Job: carry a tilting camera housing on rubber mounts, so that propeller shake stays out of the picture. Datum: craft centre on the ground, y aft, z up, mm.

Four mounts at (±12.1,-53.6) and (±6.2,-35.3) each offer a neck 3 across and 1 long, starting at z 27. The frame below them is at z 23 and must not be touched.

The housing is 14.8 wide and swings about an axis along x at y -42.7, z 26.0. On each side a screw with a 2 mm shoulder holds its head 1.8 off the housing, with a 1 mm thick O-ring under the head for friction. The housing's flat back lies 2.3 behind the axis and must come to rest at 30 degrees up. At level, lugs on its sides come down to z 28, 8 mm ahead of the axis. A 1.1 mm lead leaves over the back. In a crash the housing and its camera, about 6 g, are stopped from 10 m/s within some 10 mm: about 30 N. 12,000 per year.

The loads in flight are tiny but the part must survive a crash, so it is a thin PA6 moulding, which bends before it breaks.

Two cheeks stand beside the housing. I make them 1 mm thick, which leaves 0.8 mm under each screw head: the O-ring is squeezed by a fifth and presses cheek and housing together. Their top edge is at z 28, where the lugs land at level. Their foot is at z 24, 1 mm clear of the frame.

Four ears, also 1 mm thick, fill the necks of the mounts. The front pair reach outward from the cheeks, the rear pair sit behind them. In a crash upside down the front pair take about four fifths of the 30 N, 12 N each, 3.7 mm out from the cheek. On a root 7.2 mm wide and 1 mm thick that is 37 MPa; moist PA6 yields at about 45, so they hold, with little to spare. The cheeks do not. The same 12 N acts 10.9 mm ahead of the screw, where a cheek is 4 mm high and 1 mm thick, less its 2.06 mm hole: 130 N mm on 2.3 mm³, or 57 MPa. In plain PA6 they would stay bent after such a crash, so the part must be moulded in PA6 with 30% glass instead, which takes about 100 MPa when moist.

A bar joins the cheeks at the back. Its face leans 30 degrees, so the housing's back meets it flat at full tilt. A notch 3.6 mm wide in its top lets the lead through. The front edges inside the cheeks are bevelled to lead the housing in.

The part in build123d (millimetres):

```python
"""Cradle."""

import functools
import math
from build123d import *

FRONT_DAMPER, REAR_DAMPER = (12.1, -53.6), (6.2, -35.3)
SHANK_D = 2
LENS_AT, TILT = (0, -58.7, 31.9), 30
PIVOT_UP, PIVOT_BACK = 2.9, -16.75
CASE_HALF = 7.4
STOP_R = 2.3
CHEEK_T, EAR_Z, EAR_T, CRADLE_Z = 1, 27, 1, 24
DAMPER_D = 6
DAMPER_NECK = 3
POD = Plane(LENS_AT, x_dir=(1, 0, 0), z_dir=(0, -math.cos(math.radians(TILT)), math.sin(math.radians(TILT))))
PIVOT = POD.from_local_coords((0, PIVOT_UP, PIVOT_BACK))
STOP_APEX = PIVOT.Y + STOP_R, PIVOT.Z - STOP_R * math.tan(math.radians(TILT / 2))  # the foot of the face that stops the camera fully up
BOTTOM = (Align.CENTER, Align.CENTER, Align.MIN)
TOP = (Align.CENTER, Align.CENTER, Align.MAX)


def tan(degrees):
    return math.tan(math.radians(degrees))


def level(z):
    return Plane.XY.offset(z)


def outline(plane, points, inset=0):
    """A sketch through points on a plane, drawn in by inset."""
    area = sum(a[0] * b[1] - b[0] * a[1] for a, b in zip(points, [*points[1:], points[0]]))
    with BuildSketch(plane) as sketch:
        Polygon(*(points if area > 0 else points[::-1]), align=None)
        if inset:
            offset(amount=-inset, kind=Kind.INTERSECTION)
    return sketch.sketch


@functools.cache
def make_cradle():
    apex = STOP_APEX
    top, outer = EAR_Z + EAR_T, CASE_HALF + CHEEK_T
    lean = apex[0] + (top - apex[1]) * tan(TILT)
    with BuildPart() as cradle:
        with BuildSketch(Plane.YZ.offset(CASE_HALF)):  # cheek
            Polygon((FRONT_DAMPER[1] - 1.5, top), (FRONT_DAMPER[1] - 1.2, EAR_Z - 1.5), (PIVOT.Y - 3, CRADLE_Z), (apex[0] + 1.4, CRADLE_Z), (lean + 1, top), align=None)
        extrude(amount=CHEEK_T)
        extrude(outline(level(top), [(CASE_HALF, FRONT_DAMPER[1] - 0.6), (CASE_HALF, FRONT_DAMPER[1] - 1.6), (CASE_HALF + 0.4, FRONT_DAMPER[1] - 1.6)]), CRADLE_Z - top, mode=Mode.SUBTRACT)  # leads the case in
        with BuildSketch(level(EAR_Z)):  # ears
            with Locations(FRONT_DAMPER, REAR_DAMPER):
                Circle(DAMPER_D / 2 - 0.1)
            add(outline(Plane.XY, [(outer, FRONT_DAMPER[1] - 1.4), (FRONT_DAMPER[0] - 0.5, FRONT_DAMPER[1] - 2.7), (FRONT_DAMPER[0] + 0.5, FRONT_DAMPER[1] + 2.7), (CASE_HALF, FRONT_DAMPER[1] + 6.5)]))
            add(outline(Plane.XY, [(2, lean + 0.3), (outer, lean + 0.3), (REAR_DAMPER[0] + 2.7, REAR_DAMPER[1]), (REAR_DAMPER[0] - 2.7, REAR_DAMPER[1])]))
            with Locations(FRONT_DAMPER, REAR_DAMPER):
                Circle(DAMPER_NECK / 2, mode=Mode.SUBTRACT)
        extrude(amount=EAR_T)
        # the bar whose leaning face stops the camera fully up
        extrude(outline(Plane.YZ, [(apex[0] + 0.4, CRADLE_Z), (apex[0] + 1.4, CRADLE_Z), (lean + 1, top), (lean, top), (apex[0] + 0.2, apex[1] + 0.2 / tan(TILT))]), CASE_HALF)
        with Locations(Location((CASE_HALF, PIVOT.Y, PIVOT.Z), (0, 90, 0))):
            Cylinder(SHANK_D / 2 + 0.03, CHEEK_T, align=BOTTOM, mode=Mode.SUBTRACT)
        with Locations((0, lean, top)):  # way for the camera's lead
            Box(3.6, 4, 1, align=TOP, mode=Mode.SUBTRACT)
        mirror(about=Plane.YZ)
    return cradle.part


result = make_cradle()
```
